An angled housing leads a 6 mm cable out of a small plug at 90 degrees. It closes in two halves, after the wires are soldered. Design the half that receives the screws. The halves part on the plane through both axes. Distances run back from the plug nut's shoulder.
- Nut: 11.4 mm neck; from 2.5 to 5.5 mm a 13 mm bead with four flats, 11.6 mm apart. The halves must clamp it without play.
- Other half: three M2.5 screws, reaching 4 mm past the parting plane. One is 11 mm from the nut's axis on the cable's side, at 5 mm; two are 11 mm off on the far side, at 9 and 16 mm.
- Cable axis: at 16 mm. A rubber bushing, 11.6 mm across, starts 16 mm from the nut's axis.
- A 7 mm wide saddle, centred 21.5 mm from that axis, presses the bushing from the nut's side. Its M3 screw enters this half 10 mm from the parting plane.
- Cable pull 50 N, shared by the halves.
- Conducts earth. 2,000 a year.

Split along both axes, the bent wire way becomes an open channel that a die can form without a core, so this half is die-cast in zinc. Only the screw holes are drilled and tapped. Square to the parting plane, the sides of the bead's groove and the ends of the neck and tail would drag in the die, so they have 1 degree of draft, taken off the metal. The groove keeps its 3.3 mm width at the floor, where it grips the bead's flat, and is 0.2 mm wider at the joint. Olive passivation keeps it conductive.

The half stops 0.2 mm short of the parting plane. The screws therefore pull it onto the bead's flats before the halves can meet. The bead's groove leaves a 1.4 mm wall; the neck has 2.3 mm and the tail 1.9 mm.

Ribs on both sides of the neck give the M2.5 screws 3.8 mm of thread, 1.5 diameters. The ear for the saddle's screw is 4.5 mm deep at the parting plane; its draft leaves 4.15 mm at the screw, 1.4 diameters, which is enough to squeeze rubber.

The tail's seat is 11.2 mm across, so it bites 0.2 mm into the bushing. From 17.5 mm outward the tail is cut away on the nut's side to let the saddle in. What remains there is a shallow shell, so a web ties the ear back to the neck.

The model, in CadQuery:

```python
"""Backshell: the half that receives the screws, on the -y side of the parting plane.

z runs back along the nut's axis, with the nut's shoulder at z = 28; x runs toward the cable.
"""

from math import copysign, cos, radians, sin, tan
import cadquery as cq

SQUEEZE, GAP = 0.4, 1  # a clamp's bite on rubber, and half the gap that it leaves to tighten
RUN, PLAY, EDGE, DRAFT = 0.2, 0.1, 0.5, 2  # three clearances, and the draft in degrees
B_NUT_END = 28
B_BEAD_Z = 30.5
B_BEAD_L = 3
B_BEAD_D = 13
B_INSIDE = 11.4
B_FLATS = 11.6
B_NECK_D, B_TAIL_D, B_TAIL_Z, B_TAIL_END = 16, 15, 44, 25
B_RIB_X, B_RIB_Z, B_RIB_T, B_RIB_R, B_WEB_T, B_WEB_ANGLE = 11, 37, 4, 3, 4, 12
B_SCREWS = [(-B_RIB_X, B_TAIL_Z), (-B_RIB_X, B_RIB_Z), (B_RIB_X, 33)]  # the third, in the crook
B_CLAMP_X = 21.5
B_CLAMP_SPAN = 20
B_CLAMP_W = 7
B_EAR = 4.5
BUSH_D = 11.6


def rod(d, z0, z1):
    """A round step about z."""
    return cq.Workplane("XY", origin=(0, 0, z0)).circle(d / 2).extrude(z1 - z0)


def tail_rod(d):
    """A round step along the tail."""
    return cq.Workplane("YZ", origin=(0, 0, B_TAIL_Z)).circle(d / 2).extrude(B_TAIL_END)


def rounded(width, height, r):
    return cq.Sketch().rect(width, height).vertices().fillet(r)


def backshell_way():
    """The wire way, with the flatted groove for the nut's bead."""
    low, high = B_BEAD_Z - PLAY, B_BEAD_Z + B_BEAD_L + RUN  # the groove's sides at its floor
    groove = (  # it narrows toward the floor, for draft
        cq.Workplane("XZ", origin=(0, B_FLATS / 2, (low + high) / 2))
        .rect(B_NECK_D, high - low + 2 * B_FLATS * tan(radians(1)))
        .extrude(B_FLATS, taper=1)
    )
    return (
        rod(B_BEAD_D + RUN, B_NUT_END, B_TAIL_Z)
        .intersect(groove)
        .union(rod(B_INSIDE, B_NUT_END + PLAY, B_TAIL_Z))
        .union(tail_rod(BUSH_D - SQUEEZE))
        .union(cq.Workplane("XY", origin=(0, 0, B_TAIL_Z)).sphere(B_INSIDE / 2 + RUN))
    )


hole = 2.5

top, ear_z = B_TAIL_Z + B_NECK_D / 2 + 1, B_TAIL_Z + GAP + B_EAR / 2 + PLAY
half = rod(B_NECK_D, B_NUT_END + PLAY, top).faces(">Z").edges().fillet(5.5)
half = half.union(tail_rod(B_TAIL_D))

# a screw rib on each side of the neck
for x, z in B_SCREWS[1:]:
    rib = (
        cq.Workplane("XZ", origin=(x - copysign(1, x), 0, (z + B_TAIL_Z) / 2))
        .placeSketch(rounded(2 * (B_RIB_R + 1), B_TAIL_Z - z + 2 * B_RIB_R, B_RIB_R))
        .extrude(B_RIB_T, taper=DRAFT)
    )
    half = half.union(rib)

# clamp ear
ear = (
    cq.Workplane("XZ", origin=(B_CLAMP_X - PLAY, 0, ear_z))
    .placeSketch(rounded(B_CLAMP_W, B_EAR, 1))
    .extrude((B_CLAMP_SPAN + B_CLAMP_W) / 2, taper=1)
)
half = half.union(ear)

# a web from the neck to the ear
web_root = B_WEB_T / 2
web_tip = web_root - B_TAIL_D * tan(radians(DRAFT))
web_profile = (
    cq.Workplane("YZ", origin=(0, 0, ear_z))
    .polyline([
        (B_TAIL_D / 2, -web_root),
        (B_TAIL_D / 2, web_root),
        (-B_TAIL_D / 2, web_tip),
        (-B_TAIL_D / 2, -web_tip),
    ])
    .close()
)
web_run = cq.Vector(
    B_CLAMP_X * cos(radians(B_WEB_ANGLE)), -B_CLAMP_X * sin(radians(B_WEB_ANGLE)), 0
)
web = cq.Solid.extrudeLinear(web_profile.val(), [], web_run)
half = half.union(cq.Workplane(obj=web))

# room for the saddle
room_x = B_CLAMP_X - B_CLAMP_W / 2 - EDGE
room_end = B_TAIL_D + 2 * B_TAIL_D * tan(radians(1))
room = (
    cq.Workplane("XZ", origin=(room_x + B_TAIL_D / 2, 0, B_TAIL_Z + GAP - B_TAIL_D / 2))
    .rect(B_TAIL_D, B_TAIL_D)
    .workplane(offset=B_TAIL_D)
    .rect(room_end, room_end)
    .loft(ruled=True)
)
half = half.cut(room).cut(backshell_way())

# clamp and rib screws
half = half.cut(rod(3, B_TAIL_Z, top).translate((B_CLAMP_X, -B_CLAMP_SPAN / 2, 0)))
half = half.cut(cq.Workplane("XZ").pushPoints(B_SCREWS).circle(hole / 2).extrude(B_RIB_T))

# draft for the ends of the neck and tail
ends = (
    cq.Workplane("XZ", origin=(0, 0, (B_NUT_END + PLAY + top) / 2))
    .rect(2 * B_TAIL_END, top - B_NUT_END - PLAY)
    .extrude(B_NECK_D, taper=1)
)

# the joint face, with its clearance
other_half = (
    cq.Workplane("XZ", origin=(0, -RUN, 0))
    .rect(4 * B_TAIL_END, 4 * B_TAIL_Z)
    .extrude(-B_NECK_D)
)
result = half.cut(other_half).intersect(ends)
```
